A robot's front caster sits on a nose plate that hangs under the main chassis plate. Four equal supports join the two plates.

Requirements:
- The plates' facing surfaces are 81 mm apart and must stay parallel.
- Both plates are 4 mm thick and have 6.6 mm holes in line with each support, for M6 x 16 screws from outside.
- When the caster hits a sill, one support takes up to 75 N sideways and 600 N along its axis.
- A fitter must be able to stop it turning while he tightens the screws.
- Other parts come no closer than 10 mm to its axis.
- Splashes of cleaning water reach it.
- 6,000 a year.

A hexagon bar gives spanner flats for nothing, so each post is sawn a little long, faced square to 81 mm and tapped at both ends. Saw cuts alone would leave the four posts too uneven to keep the plates parallel. Aluminium 6061 stands the splashes bare.

The screws reach 12 mm into the post, two diameters, which suits threads in aluminium. The M6 threads are 16 mm deep in 21 mm holes, so a screw never bottoms, and 39 mm in the middle stays solid.

Across flats of 14 mm leave 4 mm of wall beside the thread. Held at both ends, the post bends with 75 N x 40.5 mm = 3.0 N·m. On the drilled hexagon's 278 mm³ that is 11 MPa, and the axial 600 N adds 4 MPa. Strength is no issue; the width serves the thread and gives the plates a broad seat.

The part in FreeCAD (millimetres):

```python
"""Nose post."""

import math

import FreeCAD as App
import Part
from FreeCAD import Vector

CHASSIS_Z = 177
NOSE_Z = 92
NOSE_T = 4
POST_AF = 14
Z = Vector(0, 0, 1)

POST_THREAD, POST_DRILLED = 16, 21


def hexagon(af, z0, z1):
    r = af / 2 / math.cos(math.radians(30))
    corners = [Vector(r * math.cos(math.radians(60 * i)), r * math.sin(math.radians(60 * i)), z0) for i in range(6)]
    face = Part.Face(Part.makePolygon(corners + corners[:1]))
    return face.extrude(Vector(0, 0, z1 - z0))


length = CHASSIS_Z - NOSE_Z - NOSE_T

post = hexagon(POST_AF, 0, length)
for z, way in ((0, Z), (length, -Z)):
    post = post.cut(Part.makeCylinder(6 / 2, POST_THREAD, Vector(0, 0, z), way))
    post = post.cut(Part.makeCylinder(5 / 2, POST_DRILLED, Vector(0, 0, z), way))

result = post.removeSplitter()
Part.show(result)
```
